This cover forms the rear wall, top and front wall of a mains temperature controller and carries everything electric. Datum: centre of the case's underside, y forward, z up.

- Base: ends 73.2 mm apart, top at z 60.9, M3.5 threads in both ends at x ±29.6, z 23.7.
- Rear: C14 inlet at z 23.7, cut-out 27.5 × 20, M3 screws 40 apart. Inside, the same screws hold the power board's aluminium hanger, which is earthed through its seat on this wall.
- Top: 24 mm coil socket at the centre, M3 screws at (9.5, −12) and (−9.5, 12); switch cut-out 12.9 × 19.2 at (22.5, 14); M3 earth stud at (−20, −20).
- Front: display 40.2 × 12.8 at z 43.5; lamp at z 54.5; 6 mm keys at x 0 and ±11, z 21.5; M3 screws at x ±20.5, z 14.5 and 56.

The socket may be pushed down, or the inlet inwards, with 100 N. Dry rooms; at most 45 g; 2,000 a year, without dies.

Three walls full of openings suit one laser-cut sheet with two bends. In 1.2 mm 5052-H32 aluminium it weighs about 36 g; steel of 0.8 mm would weigh 70 g. It is anodised black, except for a 10 mm circle round each inlet screw hole on the inside, which is masked and stays bare: the oxide insulates, and the hanger has its earth there. The cover's own earth stud is pressed in after anodising, and a toothed washer under its lug bites through the oxide.

The U is 76 mm across and its legs are 60 mm long, so the first leg clears the punch while the second is folded. Inside it measures 73.6 mm, 0.4 mm over the base, and the case screws have 4.5 mm holes; both take up scatter in the bends. The highest front holes end 2.4 mm, two thicknesses, below the bend.

The display opening leaves 0.6 mm all round, and the key holes 0.4 mm.

The top is the weak place. Beside the socket hole, the switch cut-out leaves 34 mm of sheet. As a simply supported strip under 100 N it sees about 200 MPa, roughly yield. The folded walls and the socket's flange help, but the cut-out's corner has no margin and needs a test.

CAD program (CadQuery, mm):

```python
"""Cover."""

import cadquery as cq

HEIGHT = 62.5
DEPTH = 76
SHEET, BEND_R = 1.2, 1.2
OUTER_R = BEND_R + SHEET
COVER_W, COVER_FOOT = 69, 2.4  # its width, and the height of its lower edges
SCREW_Z, SCREW_PITCH = 23.7, 59.2
SCREW_HOLE, M3_HOLE = 4.5, 3.4  # the case screws' play takes up the scatter of the bends
STUD_D = 3
COVER_STUD = (-20, -20)
INLET_PITCH = 40
INLET_CUT_W = 27.5
INLET_CUT_H = 20
INLET_CORNERS = 4.5, 2  # chamfer and radius of the body and its cut-out
SOCKET_CUT = 24
SOCKET_SCREWS = [(9.5, -12), (-9.5, 12)]
ROCKER_AT = (22.5, 14)
ROCKER_CUT_W = 19.2
ROCKER_CUT_H = 12.9
PANEL_Z, DISPLAY_Y, LAMP_Y, KEY_Y = 42.5, 1, 12, -21  # origin of the control board, and places on it
KEYS = [(x, KEY_Y) for x in (-11, 0, 11)]  # set, down, up
KEY_D = 6
LAMP_HOLE = 3.6
DISPLAY_W = 40.2
DISPLAY_H = 12.8
OPENING_W = DISPLAY_W + 1.2
OPENING_H = DISPLAY_H + 1.2
CONTROL_HOLES = [(x, y) for x in (-20.5, 20.5) for y in (-28, 13.5)]
REAR = cq.Plane(origin=(0, -DEPTH / 2, SCREW_Z), xDir=(1, 0, 0), normal=(0, -1, 0))
PANEL = cq.Plane(origin=(0, DEPTH / 2, PANEL_Z), xDir=(-1, 0, 0), normal=(0, 1, 0))
TOP = cq.Plane(origin=(0, 0, HEIGHT), xDir=(1, 0, 0), normal=(0, 0, 1))


def pair(pitch):
    return [(-pitch / 2, 0), (pitch / 2, 0)]


def keyed(width, height, corner, radius):
    """C14 outline: round corners above, the two beside the earth blade cut off."""
    x, y = width / 2, height / 2
    return (
        cq.Sketch()
        .polygon([
            (-x, y), (x, y), (x, corner - y), (x - corner, -y),
            (corner - x, -y), (-x, corner - y), (-x, y),
        ])
        .vertices("not >Y").fillet(1)
        .reset()
        .vertices(">Y").fillet(radius)
        .reset()
    )


def bent(depth, top, radius):
    """Block from the lower edges up to top, rounded along its two upper bends."""
    return (
        cq.Workplane("XY", origin=(0, 0, COVER_FOOT))
        .box(COVER_W, depth, top - COVER_FOOT, centered=(True, True, False))
        .edges("|X and >Z").fillet(radius)
    )


cover = (
    bent(DEPTH, HEIGHT, OUTER_R)
    .cut(bent(DEPTH - 2 * SHEET, HEIGHT - SHEET, BEND_R))
    .edges("|Y and <Z").fillet(0.8)
)

# case screws, through both walls
cover = cover.cut(
    cq.Workplane(REAR).pushPoints(pair(SCREW_PITCH)).circle(SCREW_HOLE / 2).extrude(-DEPTH)
)

# inlet
inlet = keyed(INLET_CUT_W, INLET_CUT_H, *INLET_CORNERS).push(pair(INLET_PITCH)).circle(M3_HOLE / 2).reset()
cover = cover.cut(cq.Workplane(REAR).placeSketch(inlet).extrude(-SHEET))

# socket, earth stud and rocker switch
top = (
    cq.Sketch()
    .push([ROCKER_AT]).rect(ROCKER_CUT_H, ROCKER_CUT_W)
    .reset()
    .vertices().fillet(0.6)
    .reset()
    .push([(0, 0)]).circle(SOCKET_CUT / 2)
    .reset()
    .push(SOCKET_SCREWS).circle(M3_HOLE / 2)
    .reset()
    .push([COVER_STUD]).circle(STUD_D / 2)
    .reset()
)
cover = cover.cut(cq.Workplane(TOP).placeSketch(top).extrude(-SHEET))

# display, lamp, keys and screws
panel = (
    cq.Sketch()
    .push([(0, DISPLAY_Y)]).rect(OPENING_W, OPENING_H)
    .reset()
    .vertices().fillet(0.6)
    .reset()
    .push([(0, LAMP_Y)]).circle(LAMP_HOLE / 2)
    .reset()
    .push(KEYS).circle(KEY_D / 2 + 0.4)
    .reset()
    .push(CONTROL_HOLES).circle(M3_HOLE / 2)
    .reset()
)
cover = cover.cut(cq.Workplane(PANEL).placeSketch(panel).extrude(-SHEET))

result = cover
```
